- Seals the terminal lid of a fan's electronics housing to IP55, from -25 to +40 °C. The lid is opened for wiring and closed again.
- Datum: motor axis at 0, 0, x toward the cables.
- Sealing ledge: starts at x = 7 with y = ±58. Its sides splay by 15 degrees to an arc of 80.7 mm radius. It ends at x = 69.5, or 76.5 in the middle 27 mm.
- Window to be sealed: x from 27.5 to about 63 (70 in the middle), y to ±44.5, cut back round the screws.
- Lid screws at (13, ±44) and (62, ±44). Round each, a 7 mm post on the lid meets the ledge and holds the faces 2 mm apart.
- The lid is hollow underneath. It presses with a rim about 3 mm wide along the ledge's outer edge (2.2 mm at the two steps on the cable side), and with a 12.8 mm boss round each post.
- Only four screws close it, so the seal must yield to a light load.
- 20,000 a year.

Four screws can't press a solid rubber sheet evenly over a frame this long, so I use soft closed-cell foam. It is 3 mm thick and the posts stop the lid at 2 mm. The squeeze is 33 percent, however hard the screws are turned.

The frame follows the ledge's outer edge and is 6 mm wide, or 4.8 mm at the two steps on the cable side. At the screws it swings inward round the posts, with 3.8 mm of foam between post and window side. The lid doesn't squeeze all of this: its rim presses about the outer 3 mm of the frame, and its bosses press 2.7 mm round the posts. The squeezed line is unbroken, but only 2.2 mm wide at the steps and where the bosses at x = 13 meet the rim. The 7.4 mm openings for the posts run out to the edge. Water that comes down a screw is then still outside the seal, and the screw heads need no seals of their own.

It is a flat shape with one thickness, so a steel-rule die cuts it from sheet. An adhesive face keeps it on the lid while the installer works.

CAD program (build123d, mm):

```python
"""Lid gasket."""

import math
from build123d import *

case_r = 82
flat_x = 69.5
pad_x = 76.5
pad_half = 13.5
lid_x = 7
lid_half = 58
lid_splay = 15
lid_screws = [(x, side * y, z) for x, y, z in ((13, 44, 82), (62, 44, 78)) for side in (1, -1)]
gasket_thick = 3
gasket_w = 6


def polar(r, angle):
    return r * math.cos(math.radians(angle)), r * math.sin(math.radians(angle))


def outline(*corners):
    """A closed outline; a third number rounds that corner."""
    area = sum(a[0] * b[1] - a[1] * b[0] for a, b in zip(corners, corners[1:] + corners[:1]))
    with BuildSketch() as plan:
        Polygon(*[c[:2] for c in corners[::1 if area > 0 else -1]], align=None)
        for x, y, radius in (c for c in corners if len(c) == 3):
            fillet(plan.vertices().sort_by_distance((x, y, 0))[0], radius)
    return plan.sketch


def flats(inset=0):
    """What lies outside the three stepped gland faces."""
    half = [(pad_x - inset, pad_half - inset / 2, 1.5), (flat_x - inset, pad_half + 2.5 - inset / 2, 1.5), (flat_x - inset, 70), (110, 70)]
    return outline(*half, *[(x, -y, *r) for x, y, *r in half[::-1]])


def lid_wedge(grow=0):
    half = [(lid_x - grow, lid_half + grow * 0.8, 4), (110, lid_half + grow * 0.8 + (110 - lid_x + grow) * math.tan(math.radians(lid_splay)))]
    return outline(*half, *[(x, -y, *r) for x, y, *r in half[::-1]])


def gasket_plan(inset=0):
    with BuildSketch() as plan:
        Circle(case_r - 1.3 - inset)
        add(lid_wedge(-inset), mode=Mode.INTERSECT)
        add(flats(inset), mode=Mode.SUBTRACT)
    return plan.sketch


def window_plan():
    with BuildSketch() as plan:
        add(gasket_plan(gasket_w))
        with Locations([at[:2] for at in lid_screws]):
            Circle(7.5, mode=Mode.SUBTRACT)
    return plan.sketch.faces().sort_by(SortBy.AREA)[-1]


with BuildPart() as part:
    with BuildSketch() as plan:
        add(gasket_plan())
        add(window_plan(), mode=Mode.SUBTRACT)
        for x, y, _ in lid_screws:
            with Locations((x, y)):
                SlotCenterPoint((-4, 0) if x < 40 else polar(4, math.copysign(35, y)), (0, 0), 7.4, mode=Mode.SUBTRACT)
    extrude(amount=gasket_thick)

result = part.part
```
